Four jaw plates of a panel gripper turn on this part, about 34 degrees at every grip, every six seconds over two shifts. Datum: its middle, y along its axis.

- Plate bores: 14 H6, hardened, bearing on 5.4 mm, centred at y ±9.7 and ±15.8. The outer two measure 37.6 mm over their outer faces.
- Four rings, 14 H8 in the bore and 6.5 mm long, sit on it too: two between the inner plates, and one between each outer plate and the wall.
- Each plate pushes with up to 7,250 N across the axis; the outer two push one way, the inner two the other.
- Aluminium walls 51 mm apart stand at its ends. It goes in between them from above.
- A 7.97 mm bolt then passes through both walls and this part. A screw tightened to 4 N m draws the walls onto its ends.
- Greased at assembly, with little grease after that; oil and metal dust about.
- 500 a year.

Bearing pressure is 7,250 / (14 × 5.4) = 96 MPa, applied afresh at each grip. I let the hardened plates run directly on a hardened pin instead of adding bushes. It is turned from 42CrMo4, induction hardened to 56 HRC where the plates run and ground to 13.97 mm. Manganese phosphate holds grease and guards against scuffing.

Opposite loads 6.1 mm apart bend it with 7,250 × 6.1 = 44 N m. With an 8 mm bore the section modulus is 239 mm³, so the stress is 185 MPa, which this steel carries easily.

At 50.9 mm it slips between the walls and stops them after 0.1 mm of draw. The 1 mm chamfers in the bore guide the bolt in. They leave about 54 mm² of end face, so the screw's 3,300 N presses on the aluminium with some 60 MPa at most.

The model, in OpenSCAD:

```openscad
// Pivot pin, its middle at the origin and its axis along z, which is the brief's y.
//
// Slides in between the walls, CHANNEL_SPAN apart; the bolt's nose finds its mouth, and the pivot screw clamps the walls on its ends.

$fn = 96;

CHANNEL_SPAN = 51;
BODY_EDGE = 0.5;
PIVOT_D = 13.97;
FIT_BORE = 8;
PIVOT_MOUTH = 1;
PIVOT_L = CHANNEL_SPAN - 0.1;  // leaves the jaws 0.3 of end play

// The half section of the pin: [radius, z] points about the z axis.
module half_section() {
    r = PIVOT_D / 2;
    bore = FIT_BORE / 2;
    end = PIVOT_L / 2;
    polygon([
        [bore + PIVOT_MOUTH, -end],
        [r - BODY_EDGE, -end],
        [r, -end + BODY_EDGE],
        [r, end - BODY_EDGE],
        [r - BODY_EDGE, end],
        [bore + PIVOT_MOUTH, end],
        [bore, end - PIVOT_MOUTH],
        [bore, -end + PIVOT_MOUTH]
    ]);
}

module pin() {
    rotate_extrude() half_section();
}

pin();
```
